Closes the inner side of a robot's hub motor and turns with the wheel. Datum: the tyre's middle plane, on the wheel's axis; negative z points to the robot.

- Rim: ends at z = −22.5, bore 118, six M4 threads on a 127 mm circle. The tyre sits on its 136 mm outside and must not creep off inward.
- Bearing 6202 (35 mm outside, 11 wide): from z = −30.5 to −19.5. Its outer ring turns with this part and carries up to 160 N of the robot's weight.
- Encoder disc, 66 outside, 44 bore, 1 thick: its back lies at z = −19.5. It must run true.
- Nothing may reach past z = −18.5 into the motor.
- A fixed 14.9 mm axle passes through. The fixed carriage starts at z = −35.
- Wet floors and dust outside.

1,200 a year.

Rim, bearing and disc must share one axis, so this is a lathe part: spigot, bearing seat and disc pilot are cut in one chucking. Aluminium is light and turns easily; it is anodised against wet floors.

- The spigot is 117.95 mm across and enters the rim's bore by 3 mm. It locates the cover, and the six screws only clamp.
- The 3 mm flange is 142 mm across. It stands 3 mm above the tyre's seat all round and stops the tyre from creeping off.
- The bearing seat is 34.98 mm for a press fit, because the outer ring turns under a load that stands still, and would creep in a loose seat. A shoulder with a 30 mm opening backs the ring and clears the axle. It also leaves a gap of 7.55 mm round the axle, where wet and dust reach the bearing's side, and a plain 6202 has no seals. The hub motor's designer is therefore asked to fit the sealed 6202-2RS. It too is 35 mm outside and 11 wide, so the seat is cut for it as it stands.
- A 43.95 mm pilot, 1 mm high, centres the encoder disc.
- The boss ends at z = −33, which leaves 2 mm to the fixed carriage.

The part in OpenSCAD (millimetres):

```openscad
// Motor cover.

$fn = 192;

eps = 0.01;

CLEAR = 4.5;  // M4 clearance hole, ISO 273
TYRE_W = 45;
BEARING_D = 35;  // 6202, and also the sealed 6202-2RS that is asked for against wet and dust
BEARING_W = 11;
BEARING_SEAT = BEARING_D - 0.02;
INNER_FACE = -19.5;
RIM_LIP = 142;
RIM_BORE = 118;
HUB_BOSS_D = 46;
COVER_T = 3;
COVER_SCREW_R = 63.5;
DISC_BORE = 44;
DISC_T = 1;

RIM_FACE = TYRE_W / 2;
COVER_BACK = -RIM_FACE - COVER_T;
COVER_END = INNER_FACE - BEARING_W - 2.5;
PILOT_FACE = INNER_FACE + DISC_T;

// Profiles as corners [diameter, z]
DISC_PILOT = [  // centres the encoder disc
    [DISC_BORE - 0.65, PILOT_FACE],
    [DISC_BORE - 0.05, PILOT_FACE - 0.3],
    [DISC_BORE - 0.05, INNER_FACE]
];
COVER_OUTSIDE = [
    [RIM_BORE - 1.05, INNER_FACE],
    [RIM_BORE - 0.05, INNER_FACE - 0.5],
    [RIM_BORE - 0.05, -RIM_FACE],
    [RIM_LIP, -RIM_FACE],
    [RIM_LIP, COVER_BACK],
    [HUB_BOSS_D + 4, COVER_BACK],
    [HUB_BOSS_D - 2, COVER_END]
];
COVER_INSIDE = [
    [30, COVER_END],
    [30, INNER_FACE - BEARING_W],
    [BEARING_SEAT, INNER_FACE - BEARING_W],
    [BEARING_SEAT, PILOT_FACE - 0.5],
    [BEARING_D + 1, PILOT_FACE]
];

// A revolve about Z of the corners [diameter, z].
module turned(profile) {
    rotate_extrude()
        polygon([for (p = profile) [p[0] / 2, p[1]]]);
}

module cover() {
    difference() {
        turned(concat(DISC_PILOT, COVER_OUTSIDE, COVER_INSIDE));
        for (k = [0:5])
            rotate([0, 0, 60 * k + 30])
                translate([COVER_SCREW_R, 0, COVER_BACK - eps])
                    cylinder(d = CLEAR, h = COVER_T + 2 * eps);
    }
}

cover();
```
